A lever under a platform tells a slot sensor that a wafer cassette has been set down. Sizes run forward and up from its pivot axis.
- Pivot: steel shoulder, 4 mm across, 6.4 mm long; no grease.
- Platform: underside 5.5 mm up, top 11.5 mm up. Its slot is 14 mm wide, from 8 to 49 mm forward.
- The cassette's bar lands 36 to 42.4 mm forward. Without it the lever stands 4 mm above the platform; under it, flush.
- A 6 mm spring pushes up with 1 N, 20 mm forward, against a seat 2 mm below the axis. A 3 mm grooved pin guides it.
- A second such pin, 36 mm forward, is the sensor's flag and must dip at least 3.5 mm.
- A fixed step, its edge 14 mm forward and 5.9 mm down, stops the lever only beyond flush.
- Cassette: up to 1.2 kg. Clean room. 120 a year.

This lever has to run dry in a clean room and touch the cassette gently, so I mill it from acetal, which slides on the steel pivot without grease. It is a flat profile 6 mm thick, with 0.4 mm of side play on the shoulder and 4 mm of room on each side in the slot.

A shoulder behind the raised nose meets the platform's underside and sets the upper position, so no separate stop is needed. The nose has a short flat under the cassette's bar and comes flush after 6.2°. The underside, 4 mm below the axis, reaches the fixed step only at 7.5°, so the cassette rests on the platform and not on the lever.

The spring's force at the bar is 1 N × 20 / 39 = 0.5 N, little against a 12 N cassette. A 2 mm deep notch seats the spring. Two 2.9 mm holes grip the pins, and the flag dips 36 × sin 6.2° = 3.9 mm.

The part in CadQuery (millimetres):

```python
"""Cassette lever. Its pivot axis lies at y = 292, z = 225; forward is -Y and up is +Z."""

import cadquery as cq

PLATFORM_TOP = 236.5
PLATFORM_T = 6
PLATFORM_Z = PLATFORM_TOP - PLATFORM_T
LEVER_PIVOT = (292, 225)
LEVER_SPRING_Y = 272
LEVER_FLAG_Y = 256
LEVER_LOW = 221
SPRING_D = 6


def corner(y, z):
    """Selects the edge along X at (y, z)."""
    return cq.selectors.NearestToPointSelector((0, y, z))


lever = (
    cq.Workplane("YZ")
    .polyline([
        (296, LEVER_LOW), (296, 229), (288, 229), (287, PLATFORM_Z), (280, PLATFORM_Z),
        (278, 236), (256, 240.5), (246, 240.5), (246, LEVER_LOW),
    ])
    .close()
    .extrude(3, both=True)
)
lever = lever.edges(corner(288, 229) + corner(280, PLATFORM_Z) + corner(246, LEVER_LOW)).fillet(2)
lever = lever.edges(corner(246, 240.5)).fillet(4)
lever = lever.edges(corner(256, 240.5)).fillet(10)

pivot = cq.Workplane("YZ").center(*LEVER_PIVOT).circle(4.1 / 2).extrude(3, both=True)

# the spring's seat
seat = (
    cq.Workplane("XY", origin=(0, LEVER_SPRING_Y, LEVER_LOW))
    .box(6, SPRING_D + 3.2, 4)
    .edges("|X")
    .fillet(1.5)
)

# its guide pin, and the sensor's flag
pins = (
    cq.Workplane("XY", origin=(0, 0, LEVER_LOW))
    .pushPoints([(0, LEVER_SPRING_Y), (0, LEVER_FLAG_Y)])
    .circle(2.9 / 2)
    .extrude(11)
)

result = lever.cut(pivot).cut(seat).cut(pins)
```
